Two of these beams cap a control cabinet, one at the front and one at the back, and carry the heavy plate on which a press stands.

Measure from the left end of the cabinet, which is 396 mm wide. Each beam rests on two legs, 50 mm square, centred at 25 and 371 mm; their tops are 821 mm above the floor. Three welded pads, 50 mm square, sit on the beam at 55, 205 and 355 mm, with their undersides at 871. Tie members butt against its inner side above each leg.

Press, plate and a marking station together weigh about 190 kg, so allow 1 kN for each beam. The pressing force closes inside the press and doesn't reach it. The beam is joined to the frame before painting. Twenty a year.

Between leg tops and pads there are exactly 50 mm, so a 50 mm square tube fits without packing. I use S235 with a 2 mm wall, sawn square to 396 mm, the full width of the cabinet. It then covers both leg tops completely and can be welded all round them.

Taking the whole 1 kN at mid-span is harsher than the three pads are: 1,000 x 346 / 4 = 87 N m. The tube's section modulus is about 5,700 mm³, which gives 15 MPa. S235 yields at 235. The pads are as wide as the tube, but its corners are rounded, so a stiff pad bears on the edges of the flat top, 3 mm inside the middle of each side wall. Even with the whole 1 kN on one pad, the side walls carry 1,000 / (2 x 2 x 50) = 5 MPa. The top wall bends with 500 x 3 = 1,500 N mm on 50 x 2² / 6 = 33 mm³, which is 45 MPa. Together that is 50 MPa, so the wall needs no reinforcement under them.

The beam has no holes. The pads carry the threads for the plate, and everything else is welded, so a cut to length is the only operation before the frame is painted.

CAD program (FreeCAD, mm):

```python
"""Cabinet header. x runs from the cabinet's left end; y = z = 0 is the tube's axis, 846 above the floor."""

import FreeCAD as App
import Part
from FreeCAD import Vector

TUBE, TUBE_WALL, TUBE_RADIUS = 50, 2, 4
CABINET_LEFT = 502
CABINET_RIGHT = 898


def rounded_bar(length, size, radius):
    bar = Part.makeBox(length, size, size, Vector(0, -size / 2, -size / 2))
    corners = [e for e in bar.Edges if e.BoundBox.XLength > length / 2]
    return bar.makeFillet(radius, corners)


length = CABINET_RIGHT - CABINET_LEFT

outside = rounded_bar(length, TUBE, TUBE_RADIUS)
inside = rounded_bar(length, TUBE - 2 * TUBE_WALL, TUBE_RADIUS - TUBE_WALL)

result = outside.cut(inside)
Part.show(result)
```
